- Job: roof, sides and back of a shielded cage for four QSFP+ modules (18.35 x 8.5 mm, pitch 19) on a switch's board.
- Datum: board face z = 0, cage's middle x = 0, front panel's face y = 0.
- The mouth lies at y −2, in a panel window 76.9 mm wide that reaches z 9.9.
- A separate floor, 0.3 mm thick, lies on the board between the sides.
- Partitions 0.3 mm thick stand at x −19, 0 and 19. Their tabs, 3 mm wide, come through the roof at y 3.5, 32 and 50.
- Connectors, 6 mm high, end at y 56. Other parts start at y 57.5.
- Modules stop at y 45. Their latch shoulders are then at y 15.1, at mid-height.
- Board holes of 1.3 mm at x ±38, y 18, 27, 39 and 51. A second cage uses them from the other face; the board is 2.4 mm thick.
- A module may be pulled with 125 N, half on each side.
- Cooling air must pass. 24,000 a year.

Shielding, soldering and spring latches in one sheet point to nickel silver, 0.3 mm thick and nickel plated. At 24,000 a year a progressive die pays.

The sheet folds over the modules as a U, 76.3 mm wide and 9.4 mm high, and the back folds down from the roof. That leaves 8.8 mm above the floor for an 8.5 mm module.

Each side has a latch tab, 2.8 mm wide and 10.5 mm long, bent 3.3° inward. Its tip stands 0.6 mm proud, behind the module's shoulder. It carries 62.5 N and buckles at about π² x 125,000 x 0.0063 / 10.5² = 70 N with both ends pinned, so it needs a pull test. Over each port a 10 mm wide tab, bent down from the roof, stops the module at y 45.

Solder pins are 1.1 mm long, so those of the opposite cage fit the same holes with 0.2 mm between tips. Six 3 mm holes over each port let air through.

The model, in CadQuery:

```python
"""Cage hood."""

import cadquery as cq
from math import cos, radians, sin, tan

GAP = 0.2
PORT_PITCH, PORT_H, CAGE_T = 19, 8.8, 0.3
PORT_XS = [PORT_PITCH * (i - 1.5) for i in range(4)]
PARTITION_XS = [-PORT_PITCH, 0, PORT_PITCH]
CAGE_W, CAGE_H = 4 * PORT_PITCH + CAGE_T, PORT_H + 2 * CAGE_T
MOUTH, CAGE_BACK = -2, 57
PIN_YS = (18, 27, 39, 51)
PIN_W = 1
PIN_L = 1.1
TAB_YS = (3.5, 32, 50)
TAB_W = 3
STOP_Y, STOP_W, STOP_H = MOUTH + 47, 10, 1.5  # a tab in each port's roof stops the module
CATCH_L, CATCH_W, CATCH_ANGLE, CATCH_TO_STOP = 10.5, 2.8, 3.3, 29.9  # a pair of latch tabs holds a module against 125 N
CATCH_Y = STOP_Y - CATCH_TO_STOP - CATCH_L
SLIT, SLOT_W = 0.4, CAGE_T + 0.08


def lance(body, root, width, length, angle, t, slit):
    """A tab cut free on three sides. It runs along the root plane's x and is bent toward its y, the sheet's thickness."""
    window = cq.Workplane(root).box(length + slit, t, width + 2 * slit, centered=(False, False, True))
    a = radians(angle)
    corner = 2 * t * tan(a / 2)
    tip = (corner + (length - corner) * cos(a), (length - corner) * sin(a))
    tab = (
        cq.Workplane(root)
        .moveTo(-t, 0)
        .lineTo(0, 0)
        .tangentArcPoint((2 * t * sin(a), 2 * t * (1 - cos(a))), relative=False)
        .lineTo(*tip)
        .lineTo(tip[0] - t * sin(a), tip[1] + t * cos(a))
        .lineTo(t * sin(a), t * (2 - cos(a)))
        .tangentArcPoint((0, t), relative=False)
        .lineTo(-t, t)
        .close()
        .extrude(width / 2, both=True)
    )
    return body.cut(window).union(tab)


def cage_pins(x):
    return (
        cq.Workplane("XY", origin=(0, 0, -PIN_L))
        .pushPoints([(x, y) for y in PIN_YS])
        .rect(CAGE_T, PIN_W)
        .extrude(PIN_L + CAGE_T)
    )


def cage_catch(body, x, z, way):
    """Springs behind a module's shoulder."""
    root = cq.Plane((x - way * CAGE_T / 2, CATCH_Y, z), (0, 1, 0), (0, 0, -way))
    return lance(body, root, CATCH_W, CATCH_L, CATCH_ANGLE, CAGE_T, SLIT)


side, end = CAGE_W / 2, CAGE_BACK - 3 * CAGE_T

# roof and sides
inside = (
    cq.Workplane("XY", origin=(0, MOUTH, 0))
    .box(CAGE_W - 2 * CAGE_T, end - MOUTH, CAGE_H - CAGE_T, centered=(True, False, False))
    .edges("|Y and >Z")
    .fillet(CAGE_T)
)
hood = (
    cq.Workplane("XY", origin=(0, MOUTH, 0))
    .box(CAGE_W, end - MOUTH, CAGE_H, centered=(True, False, False))
    .edges("|Y and >Z")
    .fillet(2 * CAGE_T)
    .cut(inside)
)

# back, folded down from the roof
back = (
    cq.Workplane("YZ", origin=(1 - side, 0, 0))
    .moveTo(CAGE_BACK, 0)
    .lineTo(CAGE_BACK, CAGE_H - 2 * CAGE_T)
    .tangentArcPoint((CAGE_BACK - 2 * CAGE_T, CAGE_H), relative=False)
    .lineTo(end - 1, CAGE_H)
    .lineTo(end - 1, CAGE_H - CAGE_T)
    .lineTo(CAGE_BACK - 2 * CAGE_T, CAGE_H - CAGE_T)
    .tangentArcPoint((CAGE_BACK - CAGE_T, CAGE_H - 2 * CAGE_T), relative=False)
    .lineTo(CAGE_BACK - CAGE_T, 0)
    .close()
    .extrude(CAGE_W - 2)
)
hood = hood.union(back)

for way in (-1, 1):
    hood = hood.union(cage_pins(2 * PORT_PITCH * way))
    hood = cage_catch(hood, 2 * PORT_PITCH * way, CAGE_H / 2, -way)
for x in PORT_XS:
    root = cq.Plane((x, STOP_Y + 2 * CAGE_T, CAGE_H), (0, -1, 0), (1, 0, 0))
    hood = lance(hood, root, STOP_W, STOP_H + 2 * CAGE_T, 90, CAGE_T, SLIT)

# slots for the partitions' tabs, and vents
slots = (
    cq.Workplane("XY", origin=(0, 0, CAGE_H))
    .pushPoints([(x, y) for x in PARTITION_XS for y in TAB_YS])
    .rect(SLOT_W, TAB_W + GAP)
    .extrude(-CAGE_T)
)
hood = hood.cut(slots)
for x in PORT_XS:
    vents = cq.Workplane("XY", origin=(x, 28, CAGE_H)).rarray(8, 12, 2, 3).circle(1.5).extrude(-CAGE_T)
    hood = hood.cut(vents)

result = hood
```
